End plate that hangs the right side of a freezer's finned coil from the ceiling; 3,000 a year. x is from the centre line, y from the cabinet front, z from the floor.
- Eight tubes, expanded to 8.4 mm, cross at x 215: y 185, 235, 285, 335; z 1560 and 1610.
- An 8 mm heater's legs cross at y 200 and 320, z 1515. It must drop out downward. A strap below it needs an M4 thread at y 260, z 1503.
- Ceiling: z 1663 at y 20, falling 1 degree rearward; screws at x 232, y 80 and 380.
- Front cover: seats at y 44, M4 threads at x 290, z 1545 and 1640.
- Drip tray below: upper surface, with its heating foil, z 1511 at y 90, falling 12 degrees rearward. Its 15 mm front wall draws out forwards.
- Air must not pass between coil and side wall, at x 309.
- Load 30 N with frost; wet, -35 °C, heater nearby.

The plate has to hold tubes, hang from the ceiling, carry the cover and block air. One folded sheet does the first three, and most of the fourth. It is 1.5 mm aluminium 5052, which stays sound in the wet and folds without cracking. The 30 N load asks little of it.

The main face stands at x 215 with eight 8.4 mm holes, into which the tubes are expanded. Two slots, also 8.4 mm wide, run out through the lower edge, so the heater comes down without disturbing the tubes.

The top flange follows the ceiling's 1 degree fall and has two 4.8 mm screw holes. The front flange reaches out to x 297. It closes most of the way past the coil and takes the cover's two clinch nuts. A third nut, for the strap, sits between the slots.

The front flange alone would not keep all air from passing the coil: 12 mm stays open between it and the side wall and, beyond x 242, 10 mm under the ceiling, and air gets there through the cover's hollow back, 9.5 mm deep. The cover's designer is therefore asked for a strip of soft closed-cell foam, 10 mm wide and 12 mm thick, stuck upright in that hollow at x 225 over its full height of 133 mm, so that it presses on the flange and shuts this way.

Out to x 242 the flange rises to z 1661, behind the cover's upper rim. If it ended at z 1652 there too, the top 7 mm of the strip would have nothing to press on, and air would pass through a notch of 6 x 10 mm over the plate's front corner. A slit of about 1.5 mm parts this corner from the top flange, so that both can be folded.

The lower edge follows the tray's slope just above its floor. Near the front it steps up to 17 mm above the tray's underside, so that the tray's front wall can slide out beneath.

This step leaves a second way past the coil, up to 8 mm high, over the ledge that runs from the cover's foot back to y 95, with its top at z 1525.5. The cover's designer is also asked for a 10 x 10 mm strip of the same foam, 50 mm long, stuck on that ledge from x 216 outward, so that it presses on the plate's outer face and meets the upright strip. A little air will still slip through the slit, round the cover's edge, which clears wall and ceiling by 1 mm, and through the gap over the tray's floor, which the tray needs to slide. The cover still lacks both foam strips; until it has them, both ways past the coil stay open.

The part in FreeCAD (millimetres):

```python
"""Right cheek."""

from math import radians, sqrt, tan

import FreeCAD as App
import Part
from FreeCAD import Vector

X = Vector(1, 0, 0)
Y = Vector(0, 1, 0)
Z = Vector(0, 0, 1)
DRAFT = 1
CLEAR = 4.8
HALF = 373.5
DEPTH = 680
BASE = 128
SKIN_R = 1.5
LINER_HIGH = 1663
MOUTH_Y = 20
CHEEK_Y = 44
CHEEK_END = 400
CHEEK_X = 215
CHEEK_T = 1.5
CHEEK_TOP = 1652
COVER_SCREWS = [Vector(290, CHEEK_Y, z) for z in (1545, 1640)]
CEILING = App.Placement(Vector(0, MOUTH_Y, LINER_HIGH), App.Rotation(X, -DRAFT))
HANGERS = [Vector(232, y, 0) for y in (60, 360)]  # the evaporator hangs from these screws, placed on the ceiling
TRAY_Y = 90
TRAY_Z = 1508
FALL = tan(radians(12))
TUBE_D = 8
EXPANDED_D = 8.4
TUBE_PITCH = 50
TUBE_Y = 185
TUBE_Z = 1560
HEATER_YS = (200, 320)
HEATER_Z = 1515
STRAP_H = 16
STRAP_SCREW = Vector(CHEEK_X, sum(HEATER_YS) / 2, HEATER_Z - (TUBE_D + STRAP_H) / 2)
PASSES = [Vector(CHEEK_X, TUBE_Y + i * TUBE_PITCH, TUBE_Z + j * TUBE_PITCH) for j in range(2) for i in range(4)]


def holes(places, axis, d, reach=8):
    return [Part.makeCylinder(d / 2, 2 * reach, at - axis * reach, axis) for at in places]


def folded(corner, a, b, t, way, r=SKIN_R):
    """Sheet folded at an outside corner into the arms a and b, with inside radius r, extruded along way."""
    u, v = Vector(a).normalize(), Vector(b).normalize()
    outer = r + t
    centre = corner + (u + v) * outer
    middle = (u + v) * sqrt(0.5)
    p = [
        corner + a,
        corner + u * outer,
        corner + v * outer,
        corner + b,
        corner + b + u * t,
        corner + u * t + v * outer,
        corner + u * outer + v * t,
        corner + a + v * t,
    ]
    edges = [
        Part.LineSegment(p[0], p[1]).toShape(),
        Part.Arc(p[1], centre - middle * outer, p[2]).toShape(),
        Part.LineSegment(p[2], p[3]).toShape(),
        Part.LineSegment(p[3], p[4]).toShape(),
        Part.LineSegment(p[4], p[5]).toShape(),
        Part.Arc(p[5], centre - middle * r, p[6]).toShape(),
        Part.LineSegment(p[6], p[7]).toShape(),
        Part.LineSegment(p[7], p[0]).toShape(),
    ]
    return Part.Face(Part.Wire(edges)).extrude(way)


def tray_floor(y):
    return TRAY_Z - (y - TRAY_Y) * FALL


def heater_slot(y, reach=8):
    """Open downward, so that the heater drops out of the coil."""
    x, r, low = CHEEK_X - reach, EXPANDED_D / 2, HEATER_Z - 80
    a, b = Vector(x, y - r, low), Vector(x, y - r, HEATER_Z)
    c, d = Vector(x, y + r, HEATER_Z), Vector(x, y + r, low)
    edges = [
        Part.LineSegment(a, b).toShape(),
        Part.Arc(b, Vector(x, y, HEATER_Z + r), c).toShape(),
        Part.LineSegment(c, d).toShape(),
        Part.LineSegment(d, a).toShape(),
    ]
    return Part.Face(Part.Wire(edges)).extrude(X * (2 * reach))


bottom = tray_floor(CHEEK_END)
plate = folded(
    Vector(CHEEK_X, CHEEK_Y, bottom),
    X * (297 - CHEEK_X),
    Y * (CHEEK_END - CHEEK_Y),
    CHEEK_T,
    Z * (CHEEK_TOP - bottom),
)
# the front corner rises behind the cover's rim, so that the cover's foam strip has a seat up to its top
tab = folded(Vector(CHEEK_X, CHEEK_Y, CHEEK_TOP), X * (242 - CHEEK_X), Y * 4.5, CHEEK_T, Z * (1661 - CHEEK_TOP))
plate = plate.fuse(tab)
front, back = CHEEK_Y + 6 - MOUTH_Y, CHEEK_END - 5 - MOUTH_Y
flange = folded(Vector(CHEEK_X, front, 0), X * (242 - CHEEK_X), Z * -20, CHEEK_T, Y * (back - front))
plate = plate.fuse(flange.transformed(CEILING.toMatrix())).removeSplitter()

near = TRAY_Y + 16  # the lower edge dips into the tray, and lets its front wall slide out
edge = [(y, tray_floor(y) + high) for y, high in ((DEPTH, 5), (near, 5), (near, 17), (CHEEK_Y + 4, 17))]
outline = [(0, BASE), (DEPTH, BASE), *edge, (0, edge[-1][1]), (0, BASE)]
below = Part.Face(Part.makePolygon([Vector(0, y, z) for y, z in outline])).extrude(X * HALF)
plate = plate.cut(below)

cuts = [heater_slot(y) for y in HEATER_YS]
cuts += holes(PASSES, X, EXPANDED_D)
cuts += holes(COVER_SCREWS, Y, 5.4)
cuts += holes([STRAP_SCREW], X, 5.4)
cuts += [hole.transformed(CEILING.toMatrix()) for hole in holes(HANGERS, Z, CLEAR, 3)]

result = plate.cut(cuts).removeSplitter()
Part.show(result)
```
